In a robot welding torch, current and shielding gas must pass from the hose to the swan neck through one live piece, held inside an insulating sleeve. Lengths count from its rear end.

- Rear: the hose's nipple has an M10 thread, 7 mm long, and a face that seats against the end.
- Front: the neck's copper plug is 13.9 mm across and ends in a cone that narrows from 14 to 10 mm over 6 mm. The cone's tip is at 60 mm, and a nut presses it home. An O-ring on the plug, at 76 mm, seals the gas.
- Insulating sleeve: bore 18 mm up to 44 mm, then 21.5 mm to 90 mm. It takes the nut's thrust.
- 250 A at 60% duty.
- Gas, and a 4 mm wire liner with a 7.9 mm nipple, go through the middle. Two flats on the nipple let the gas by.
- 400 a year; the neck gets changed often.

Brass conducts well enough here, cuts cleanly and makes a good thread, so the pin is turned from C360 bar, 86 mm long.

Current enters at the rear face and thread and leaves through the cone. The bore's cone has the plug's own slope, so they touch over about 240 mm², and the nut's pressure keeps the contact tight after every change of neck. The thinnest section in the current's path is round the M10 thread: π / 4 × (17.9² − 10²) = 173 mm². That is 1.4 A/mm² at 250 A.

Outside, the pin steps from 17.9 to 21.4 mm at 44 mm. That shoulder hands the nut's thrust to the sleeve, so the glue needn't carry it.

An 8 mm bore leads gas and liner to the cone. In front of it a 14 mm bore guides the plug and seals on its O-ring. The mouth widens to 15.5 mm over the last 2 mm, so that the ring isn't cut going in.

As drawn, the 14 mm bore is too tight. The wide end of the plug's cone is 14 mm too, so it has no play and can jam before the cone seats. The bore must be 14.1 mm. The O-ring, 1.5 mm thick in a groove 11.6 mm across at its floor, then has a gap of (14.1 − 11.6) / 2 = 1.25 mm and is still squeezed by 17%.

The part in CadQuery (millimetres):

```python
"""Power pin, along z. Its rear end is at z = 260, so take 260 off each z to get the brief's lengths."""

from math import radians, tan
import cadquery as cq

PITCH = 1.5
DRILL_POINT = 140
CABLE_END = 260
NECK_START = 320
CONDUCTOR_D = 14
GAS_BORE = 8
CONTACT_CONE = (10, 6)
CABLE_THREAD = 10
PIN_STEP = 304
PIN_END = 346

# Turned outside, with a lead-in on each outer corner
rear = (
    cq.Workplane("XY", origin=(0, 0, CABLE_END))
    .circle(17.9 / 2)
    .extrude(PIN_STEP - CABLE_END)
    .faces("<Z")
    .chamfer(0.3)
)
front = (
    cq.Workplane("XY", origin=(0, 0, PIN_STEP))
    .circle(21.4 / 2)
    .extrude(PIN_END - PIN_STEP)
    .faces("<Z or >Z")
    .chamfer(0.3)
)

# Gas bore, contact cone and conductor bore
bore = (
    cq.Workplane("XZ")
    .polyline([
        (0, CABLE_END),
        (GAS_BORE / 2, CABLE_END),
        (GAS_BORE / 2, NECK_START - 1.5),
        ((CONTACT_CONE[0] - 1) / 2, NECK_START - 1.5),
        (CONDUCTOR_D / 2, NECK_START + CONTACT_CONE[1]),
        (CONDUCTOR_D / 2, PIN_END - 2),
        ((CONDUCTOR_D + 1.5) / 2, PIN_END),
        (0, PIN_END),
    ])
    .close()
    .revolve(360, (0, 0, 0), (0, 1, 0))
)

# Tapped hole for the torch cable
drill_r = (CABLE_THREAD - PITCH) / 2
thread_end = CABLE_END + CABLE_THREAD
drill_end = thread_end + 2.5 * PITCH
cable_hole = (
    cq.Workplane("XZ")
    .polyline([
        (0, CABLE_END),
        (CABLE_THREAD / 2, CABLE_END),
        (CABLE_THREAD / 2, thread_end),
        (drill_r, thread_end),
        (drill_r, drill_end),
        (0, drill_end + drill_r / tan(radians(DRILL_POINT / 2))),
    ])
    .close()
    .revolve(360, (0, 0, 0), (0, 1, 0))
)

result = rear.union(front).cut(bore).cut(cable_hole)
```
